The motor driver chip of a small robot car sheds about 6 W when its motors work hard, and must stay below 130 °C in a 25 °C room without a fan. Its metal tab, 20 mm wide, stands upright from 3.2 to 20.7 mm above the circuit board, with an M2.5 screw through it at 17.8 mm; the cooler goes behind that tab, standing on the board between two screw heads 31.4 mm apart, and another board's edge lies 12.5 mm behind the tab's face. We need 10,000 a year.

6 W and a 105 K rise allow 17.5 K/W at most from the chip's silicon to the air. Up to 3 K/W of that lies inside the chip, between silicon and tab, which leaves 14.5 K/W for the cooler and its grease. The space behind the tab is narrow but open upward, so I use upright fins that air can rise through.

A finned profile in aluminium 6063-T6, sawn to 35 mm, gives this shape with no machining but the hole. It is 28 mm wide and 11 mm deep, which leaves 1.7 mm to each screw head and 1.5 mm to the board behind. Eight fins, 1.2 mm thick and 7.5 mm long, stand 2.6 mm apart and give 8 × 2 × 7.5 × 35 = 4,200 mm² on their sides.

I estimate 13.5 K/W with grease under the tab: 6 × 13.5 = 81 K, or about 106 °C at the tab, to be tested. The silicon is 6 × 3 = 18 K hotter, at 124 °C, which is 6 K under its limit. A 30 mm length would give only about 15 K/W, and 25 + 6 × (15 + 3) = 133 °C in the silicon, 3 K too hot. The bare fins reach about 106 °C and burn a finger at a touch, so I ask the circuit board's designer to print a hot-surface sign, 10 mm high, in the free space in front of the chip. The six leads to the driver's inputs cross less than 4 mm above the fins, where the heat could soften their insulation. I ask the wiring's designer to lead them round the side instead, 10 mm clear of the fins. The 3.5 mm base spreads the heat and holds the M2.5 thread for the chip's screw. Black anodising helps it radiate.

CAD program (OpenSCAD, mm):

```openscad
// Heat sink. About 13.5 K/W; the chip is screwed to it with thermal grease.
// Its base is the plane y = 0, and it stands on z = 0.

$fn = 96;
eps = 0.01;

sink_w = 28;
sink_depth = 11;
sink_h = 35;
sink_base = 3.5;
sink_fins = 8;
sink_fin = 1.2;
chip_hole_z = 17.8;
chip_hole_r = 1.25;

module sink_profile() {
    translate([-sink_w / 2, -sink_base])
        square([sink_w, sink_base]);

    pitch = (sink_w - sink_fin) / (sink_fins - 1);
    for (i = [0 : sink_fins - 1])
        translate([-sink_w / 2 + i * pitch, -sink_depth])
            square([sink_fin, sink_depth]);
}

module sink() {
    difference() {
        linear_extrude(height = sink_h)
            sink_profile();

        translate([0, eps, chip_hole_z])
            rotate([90, 0, 0])
                cylinder(r = chip_hole_r, h = sink_base + 2 * eps);
    }
}

sink();
```
